In the thick shoulder and elbow reducers of a two-arm robot, one layer has to carry the output bearing and keep it in line with the gear ring two layers below.

- Output bearing: 38.1 x 47.625 x 4.762 mm, on the joint's axis. It is sold up to 0.127 mm under its width, so its outer ring lies on a shim, 45 x 47.5 mm, picked from a set of 0.01 to 0.25 thick to the measured parts; 0.05 suits a ring of full width. The cover above takes the top 1.75 mm of it.
- The bearing goes in and comes out by hand.
- A rotating flange of 41.4 mm passes through the middle.
- Alignment: two sleeves of 5 mm outside diameter, 31 mm each side of the axis, must stay in this layer and slide into the gear ring. Bolts run through them.
- A third M3 bolt lies 31 mm above the axis.
- The stack is screwed against the side of a fork block, 40 mm wide, that ends 36 mm below the axis: M3 screws parallel to the axis at ±15.5, 31.2 below.
- Neighbouring layers are 70 mm across.
- Yearly need: four.

What matters here is the position of the bearing seat to the two sleeve holes, so all three are made in one set-up after the outline is laser-cut. The material is 6061 aluminium, 6.35 mm thick.

The seat is 47.635 mm, a slip fit of 0.01 mm, because the bearing must come out by hand. It is 3.03 mm deep; with its shim, 0.05 mm for a ring of full width and up to 0.18 for the narrowest, the bearing then stands 0.03 mm higher than the cover's recess, and the cover nips it. Below the seat a 44.6 mm bore leaves a ledge 1.5 mm wide and 3.3 mm thick, which supports the whole shim and clears the flange by 1.6 mm all round.

The sleeve holes are 4.98 mm, so the sleeves press in and stay here when the stack is opened. The foot continues the 70 mm round down to the block's lower end, 40 mm wide.

The model, in FreeCAD:

```python
"""Bearing ring."""

import math
import FreeCAD as App
import Part
from FreeCAD import Vector

THIN = 2.28
PLATE = 6.35
M3_CLEAR = 3.4
LEAD_IN = 0.3
REAMED_PRESS = 0.02
STACK_D, RIM_R = 70, 31
LOCATOR_D = 5
OUTPUT_BEARING = (38.1, 47.625, 4.762)  # four-point thin section, 1.5 inch bore
OUTPUT_SLIP = 0.01
OUTPUT_SEAT_D = OUTPUT_BEARING[1] + OUTPUT_SLIP
OUTPUT_Z = 5.65
SHIM_T = 0.05
SHIM_Z = OUTPUT_Z - SHIM_T
RING_SEAT_DEPTH = THIN + PLATE - SHIM_Z
COVER_HOLE_D = 44.6
FORK_W = 40
FORK_LIFT = 3
FORK_H = 39
FORK_DROP = FORK_H - FORK_LIFT
FORK_SCREW_X, FORK_SCREW_Z = 15.5, 4.8


def polar(r, angle, centre=(0, 0)):
    a = math.radians(angle)
    return centre[0] + r * math.cos(a), centre[1] + r * math.sin(a)


def circle_of(r, count, start=0):
    return [polar(r, start + 360 * k / count) for k in range(count)]


def with_lead_in(d):
    """The sizes of a fitting hole with a chamfered mouth."""
    return d / 2, d / 2 + LEAD_IN


RIM_HOLES = circle_of(RIM_R, 4)
FOOT_HOLES = [(side * FORK_SCREW_X, FORK_SCREW_Z - FORK_DROP) for side in (-1, 1)]
LOCATOR_HOLES = RIM_HOLES[::2]


def rim_holes(footed):
    return RIM_HOLES[:3] if footed else RIM_HOLES


def bolt_holes(footed):
    return rim_holes(footed) + (FOOT_HOLES if footed else [])


def stack_outline(footed, hole=M3_CLEAR):
    """Every layer of a stack has this outline; a bending joint's has a foot for the fork."""
    r = STACK_D / 2
    if footed:
        x = FORK_W / 2
        y = -math.sqrt(r**2 - x**2)
        right, left = Vector(x, y, 0), Vector(-x, y, 0)
        rim = Part.Arc(right, Vector(0, r, 0), left).toShape()
        foot = Part.makePolygon([left, Vector(-x, -FORK_DROP, 0), Vector(x, -FORK_DROP, 0), right])
        outer = Part.Wire([rim] + foot.Edges)
    else:
        outer = Part.Wire(Part.makeCircle(r))
    holes = [
        Part.Face(Part.Wire(Part.makeCircle(hole / 2, Vector(x, y, 0))))
        for x, y in bolt_holes(footed)
    ]
    return Part.Face(outer).cut(holes)


ring = stack_outline(True).extrude(Vector(0, 0, PLATE))
ring = ring.cut(Part.makeCylinder(COVER_HOLE_D / 2, PLATE))

seat_r, mouth_r = with_lead_in(OUTPUT_SEAT_D)
ring = ring.cut(Part.makeCylinder(seat_r, RING_SEAT_DEPTH, Vector(0, 0, PLATE - RING_SEAT_DEPTH)))
ring = ring.cut(Part.makeCone(seat_r, mouth_r, LEAD_IN, Vector(0, 0, PLATE - LEAD_IN)))

for x, y in LOCATOR_HOLES:
    ring = ring.cut(Part.makeCylinder((LOCATOR_D - REAMED_PRESS) / 2, PLATE, Vector(x, y, 0)))

result = ring
Part.show(result)
```
